Inside a toy drone a video module sits right above the battery. We need the deck between them.

Datum: middle of the craft, nose toward -y, z from the shell seam. Supports in the lower shell end at z = -3.6: screw bosses for 1.4 mm screws at x = ±13.3, y = -7, and ribs at x = ±13.3, y = 17, each with a peg for glue, 1.45 mm across, that stands up to z = -2.3. The battery drawer slides just below, its top at z = -3.8; the cell lies from y = -16 to 30 and is 20 mm wide.

The module is 18 x 28 mm, centred at y = -10, on two tape strips 0.5 mm thick and 4 mm wide at x = ±6.5. It gives off 1 W, which should reach the air from the nose and not the cell. A connector over the deck at y = 25 to 29, x = ±5.8, comes down to z = -2.2. Its plug rides on the drawer and takes the same width from y = 29 aft, down to z = -2.0; from y = 31.6 the drawer's tail rises past the deck. Elsewhere stay below z = 0.5.

Keep it light. 100,000 a year.

Only 1.4 mm lies between the supports and the connector, so the deck is a plate 1.0 mm thick. That leaves 0.4 mm under the connector. ABS, injection moulded, gives plate, ears and fences in one piece and glues well to the pegs.

The plate is 20.6 mm wide and 50 mm long, with four ears reaching out to the bosses and pegs through 1.6 mm holes.

Between the module and the cell the plate is closed, which shields the cell from the heat. Behind the module, from y = 4.5 to 28, a window of 17 x 23.5 mm saves weight. A notch 9 mm wide in the front edge matches the gap between the tape strips, so air from the nose gets in under the module.

Two fences, 1.2 mm wide and 1 mm high, run along the sides. They stiffen the thin plate, and with 0.1 mm of play they place the module, whose lower face lies 0.5 mm above the deck.

The part in CadQuery (millimetres):

```python
"""Battery cage."""

import cadquery as cq

GAP = 0.1  # play on each side of the module
WEB_T = 1.2
CLEAR = 1.6
CELL_H = 10
CELL_FLOOR = -14.6
CAGE_ROOF = CELL_FLOOR + 1.1 * CELL_H  # the pouch may swell by a tenth
CAGE_T, CAGE_FRONT, CAGE_REAR, EAR_D, FENCE_H = 1.0, -19.5, 30.5, 3.9, 1.0
CAGE_WINDOW_Y, CAGE_WINDOW_W, CAGE_WINDOW_L = 16.25, 17, 23.5
DECK = CAGE_ROOF + CAGE_T
CAGE_SCREWS, CAGE_PEGS = ([(x, y) for x in (-13.3, 13.3)] for y in (-7, 17))
WIFI_W = 18
TAPE_W = 4
TAPE_X = 6.5

fence = WIFI_W / 2 + GAP


def rounded_plate(width, length, radius, y):
    return (
        cq.Workplane("XY", origin=(0, y, CAGE_ROOF))
        .rect(width, length)
        .extrude(CAGE_T)
        .edges("|Z")
        .fillet(radius)
    )


roof = cq.Workplane("XY", origin=(0, 0, CAGE_ROOF))
ears = (
    roof.pushPoints([(0, y) for x, y in CAGE_SCREWS + CAGE_PEGS if x > 0])
    .slot2D(2 * CAGE_SCREWS[1][0] + EAR_D, EAR_D)
    .extrude(CAGE_T)
)
# it is shut under the module, and shields the cell from its heat
window = rounded_plate(CAGE_WINDOW_W, CAGE_WINDOW_L, 2, CAGE_WINDOW_Y)
# a notch lets the air in
notch = rounded_plate(2 * TAPE_X - TAPE_W, 7, 2, CAGE_FRONT)
holes = roof.pushPoints(CAGE_SCREWS + CAGE_PEGS).circle(CLEAR / 2).extrude(CAGE_T)

cage = (
    rounded_plate(2 * (fence + WEB_T), CAGE_REAR - CAGE_FRONT, 0.5, (CAGE_FRONT + CAGE_REAR) / 2)
    .union(ears)
    .cut(window)
    .cut(notch)
    .cut(holes)
    .faces("<Z")
    .edges(">Y")
    .chamfer(0.45)
)

# two fences stiffen it and place the module
fences = (
    cq.Workplane("XY", origin=(0, 0, DECK))
    .pushPoints([(side * (fence + WEB_T / 2), (CAGE_FRONT + CAGE_REAR) / 2) for side in (-1, 1)])
    .rect(WEB_T, CAGE_REAR - CAGE_FRONT - 2)
    .extrude(FENCE_H)
)

result = cage.union(fences)
```
